Behind the roller brush of a solar cleaning robot, a rubber blade wipes the glass. It needs something to clamp it along the front face of the head's crossbeam. One per robot, 300 a year.

From the crossbeam's front face, going forward: the blade is 4 mm thick and 1,190 long, and the bristle tips pass at 19 mm. M5 nuts sit in the beam's lower slot, 10 mm below its mid-height and 10 above its lower edge, at 110, 330 and 550 mm either side of the middle. The blade has upright slots at the same places, so that it can be reset for wear.

The head's end plates stand 1,206 apart. Each has a hole for an M4 screw on the slot's line, 7.6 mm ahead of the beam.

The glass pushes the blade with up to 20 N a metre. Everything gets wet.

A straight clamp with light loads calls for stock flat bar: 6061-T6, 8 x 15, sawn to the 1,206 between the end plates. It doesn't rust, and saw, drill and tap do all the work.

Six 5.5 holes match the nuts. The blade is squeezed by 0.4 mm, so the bar's front face lies 11.6 mm ahead of the beam. A button head adds less than 3 mm and still leaves over 4 mm to the bristles.

The height of 15, centred on the slot, stays within the beam's face, so the blade is backed above and below the slot's mouth.

Each end is tapped M4, 10 deep, and screwed to its end plate, so the bar can't drop while the blade is reset. With screws 220 apart the grip is firm near them and light midway, which is enough for a blade that sees about 24 N in all.

The model, in CadQuery:

```python
"""Squeegee bar, along Z about its own middle; X is its thickness and Y its height. The middle lies on the slot's line, 7.6 ahead of the beam's front face."""

import math
import cadquery as cq

PITCH = {3: 0.5, 4: 0.7, 5: 0.8, 6: 1.0, 8: 1.25, 12: 1.5, 16: 1.5}
CLEAR = {3: 3.4, 4: 4.5, 5: 5.5, 6: 6.6, 8: 9.0}
BEAM_L = 1206
BAR_T = 8
BAR_H = 15
BAR_SCREW_Y = [-550 + 220 * k for k in range(6)]


def drill_depth(d, depth):
    """How deep the tap drill's full diameter goes under a blind thread."""
    return depth + 3 * PITCH[d]


def tapped_hole(d, depth):
    """A blind metric thread down -Z, with its tap drill's run-out and point."""
    core, end = (d - PITCH[d]) / 2, drill_depth(d, depth)
    return (
        cq.Workplane("XZ")
        .polyline([(0, 0), (d / 2, 0), (d / 2, -depth), (core, -depth), (core, -end), (0, -end - core * math.tan(math.radians(20)))])
        .close()
        .revolve(360, (0, 0), (0, 1))
    )


BAR_THREAD = 10

end_hole = tapped_hole(4, BAR_THREAD).translate((0, 0, BEAM_L / 2))

result = (
    cq.Workplane("XY")
    .box(BAR_T, BAR_H, BEAM_L)
    .copyWorkplane(cq.Workplane("YZ", origin=(BAR_T / 2, 0, 0)))
    .pushPoints([(0, y) for y in BAR_SCREW_Y])
    .hole(CLEAR[5])
    .cut(end_hole)
    .cut(end_hole.mirror("XY"))
)
```
